The thumb pushes this part 14 mm down to throw off a pipette's tip, normally with about 15 N and at worst with 45 N. Measured from the tops of two ledges on the toothed rack that it drives, in front of the handle's axis: the ledges stand either side of a 7.2 mm gap, the rack's rounded front has a radius of 14.6 mm with a hole for a 2.2 mm screw at 0.1, and the handle's bore round it is 32.6 mm; the head's collar, at 8 to 10, has a curved slot between radii of 14.35 and 16.7 mm, 52° to each side. Above the collar the head's chin has a radius of 14.35 mm and widens to the back, under a display plane that crosses the axis at 44 and falls 30° to the front; the outside is wiped with ethanol, and 20,000 are made a year.

A thumb pad and a curved skirt are moulded as one PC-ABS piece. The skirt is 1.5 mm thick and spans 50° to each side, so it passes the collar's slot with room for draft.

Its hem stands on the rack's ledges. The thumb's 45 N therefore goes straight into the rack, and the screw only holds the two together. A tongue 7 mm wide goes down between the ledges and takes the countersunk screw, whose head must not stand out into the handle's bore.

The pad wraps round the chin and reaches 24.6 mm in front of the axis, so a thumb can push from the front or from either side. Its top lies 0.6 mm under the display's plane. Its underside slopes, and at the end of the stroke it is still 3.4 mm above the collar. A slide pin forms the screw hole.

The part in build123d (millimetres):

```python
"""Ejector button. A thumb pad round the chin, on a skirt that slides through the collar; its tongue is screwed to the rack, whose rails guide both.
Heights are measured from the end of the pipette's tip: the tops of the rack's ledges are at HEM_Z, 234.5. The front is towards -Y."""

from build123d import *

PLAY = 0.2
CLEAR_D = 2.4
SUNK_D = 3.8
HEM_Z = 234.5
TONGUE_Z, TONGUE_HALF, BUTTON_SCREW = 229.5, 3.5, (0, -15.95, 234.6)
RECESS_R = 14.35
RECESS_ANGLE = 54
SLOT_ANGLE = 52
PAD_W = -0.6
SLOPE = 30
FACE = Plane((0, 0, 278.5)).rotated((SLOPE, 0, 0))
CHEEKS = [(15.9, -3.7), (20.3, 1.5), (23.2, 6.2), (25.4, 11.3), (26.7, 19), (27, 28), (26.5, 39), (24.8, 49), (22, 60)]  # from the chin, seen from above
CHEEKS_INSIDE = [(14.3, -2.6), (18.5, 2.2), (21.7, 7), (23.8, 11.9), (24.9, 19), (25.2, 28), (24.7, 39), (23, 49), (20.2, 60)]


def both_sides(half):
    """A symmetric outline from its right half."""
    return [*half, *[(-x, *rest) for x, *rest in reversed(half) if x]]


def front_plane(y):
    """Seen from the front at this y; its normal points to the front."""
    return Plane.XZ.offset(-y)


def turned(*profile):
    with BuildPart() as part:
        with BuildSketch(Plane.XZ):
            Polygon(*profile, align=None)
        revolve(axis=Axis.Z)
    return part.part


def front_wedge(half_angle):
    corner = Vector(0, -25).rotate(Axis.Z, half_angle)
    return Polygon(*both_sides([(0, 0), (corner.X, corner.Y), (corner.X, -25)])[::-1], align=None, mode=Mode.PRIVATE)


SKIRT_TOP, PAD_UNDER = 276, Plane((0, -24.6, 261.9)).rotated((23, 0, 0))


def skirt_cone(wall):
    return turned((0, TONGUE_Z), (RECESS_R + PLAY + wall, TONGUE_Z), (RECESS_R + PLAY + wall + 0.6, SKIRT_TOP), (0, SKIRT_TOP))


def cheek_outline(inset=0):
    """The front shell from above: a round chin that widens to the display."""
    corner = Vector(0, inset - RECESS_R).rotate(Axis.Z, RECESS_ANGLE)
    with BuildSketch() as outline:
        with BuildLine():
            side = Spline(corner, *(CHEEKS_INSIDE if inset else CHEEKS), tangents=((-corner.Y, corner.X), (-0.3, 1)))
            other = mirror(about=Plane.YZ).edge()
            ThreePointArc(corner, (0, inset - RECESS_R), other @ 0)
            Line(side @ 1, other @ 1)
        make_face()
    return outline.sketch


foot, top = TONGUE_Z, SKIRT_TOP
with BuildPart() as pad:
    with BuildSketch(Plane.XY.offset(top - 16)) as plan:
        with BuildLine():
            rim = ThreePointArc((-18.4, -5), (0, -24.6), (18.4, -5))
            Line(rim @ 0, rim @ 1)
        make_face()
        fillet(plan.vertices(), 2)
    extrude(amount=18)
    split(bisect_by=FACE.offset(PAD_W), keep=Keep.BOTTOM)
    fillet(pad.faces().sort_by(Axis.Z)[-1].edges(), 0.9)
    split(bisect_by=PAD_UNDER)
with BuildPart() as button:
    with BuildSketch(Plane.XY.offset(foot)):
        add(front_wedge(SLOT_ANGLE - 2))  # narrowed by its draft
    extrude(amount=top - foot, taper=-0.8)
    add(skirt_cone(1.5), mode=Mode.INTERSECT)
    split(bisect_by=FACE.offset(PAD_W - 1), keep=Keep.BOTTOM)
    with BuildSketch(Plane.XZ):
        Polygon((TONGUE_HALF - 0.3, foot), (15, foot), (15, HEM_Z), (TONGUE_HALF, HEM_Z), align=None)
        mirror(about=Plane.YZ)
    extrude(amount=20, mode=Mode.SUBTRACT)
    add(pad.part)
    add(skirt_cone(0), mode=Mode.SUBTRACT)
    with BuildSketch(Plane.XY.offset(top)), Locations((0, -0.4)):
        add(cheek_outline())
    extrude(amount=-15, mode=Mode.SUBTRACT)
    with Locations(front_plane(BUTTON_SCREW[1] + 0.2)), Locations((0, BUTTON_SCREW[2])):
        CounterSinkHole(CLEAR_D / 2, SUNK_D / 2, 3, 90)

result = button.part
```
